- One sheet of the iron core that carries a servo motor's magnets; the core is 60 mm long.
- Shaft seat: 30.05 mm, pressed. The rear half of the core sits turned by 3° to the front half, on the same plain seat.
- Magnets: ten round the core, each 15.4 mm wide, with a flat back 27 mm from the axis and an outer face of 31 mm radius. They are glued, then banded at 62 mm.
- Each must be held to its place sideways while the glue cures.
- Torque: 21 N m peak, shared by two rows of ten magnets.
- Speed: up to 5,000 rpm, in an air gap of 0.7 mm, so the outline must run true to the bore.
- 720,000 a year, at 120 to a motor.

At 720,000 a year the sheet is stamped, from 0.5 mm electrical steel. A compound die cuts bore, holes and outline in one stroke, so the magnet seats run true to the shaft.

The bore is 30 mm, which gives 0.05 mm of press on the seat. It has no keyway, so the same sheet serves both halves of the core, turned by 3°.

Ten flats lie 27 mm from the axis. Each is 15.5 mm wide, 0.1 mm more than its magnet. The outline between them stands at 59 mm diameter and leaves shoulders about 1.5 mm high, which locate the magnets for gluing. At peak torque each magnet pushes sideways with only 21 / (20 x 0.029) = 36 N. The shoulders stay below the magnets' outer faces, so the band bears on magnets alone.

Ten 4 mm holes on a 41 mm circle sit under the magnets' middles. The flux divides there to left and right, and the ring needs least section.

CAD program (CadQuery, mm):

```python
"""Rotor lamination."""

import cadquery as cq

SHEET = 0.5
POLES, CORE_BORE, CORE_D, CORE_FLAT = 10, 30, 59, 27
CORE_HOLE_D, CORE_HOLE_PCD = 4, 41
MAGNET_W = 15.4
MAGNET_PLAY = 0.1

magnet_seats = (
    cq.Workplane("XY")
    .polarArray(CORE_FLAT + 5 / 2, 0, 360, POLES)
    .rect(5, MAGNET_W + MAGNET_PLAY)
    .extrude(SHEET)
)

sheet = (
    cq.Workplane("XY")
    .circle(CORE_D / 2)
    .circle(CORE_BORE / 2)
    .polarArray(CORE_HOLE_PCD / 2, 0, 360, POLES)
    .circle(CORE_HOLE_D / 2)
    .extrude(SHEET)
    .cut(magnet_seats)
)

result = sheet
```
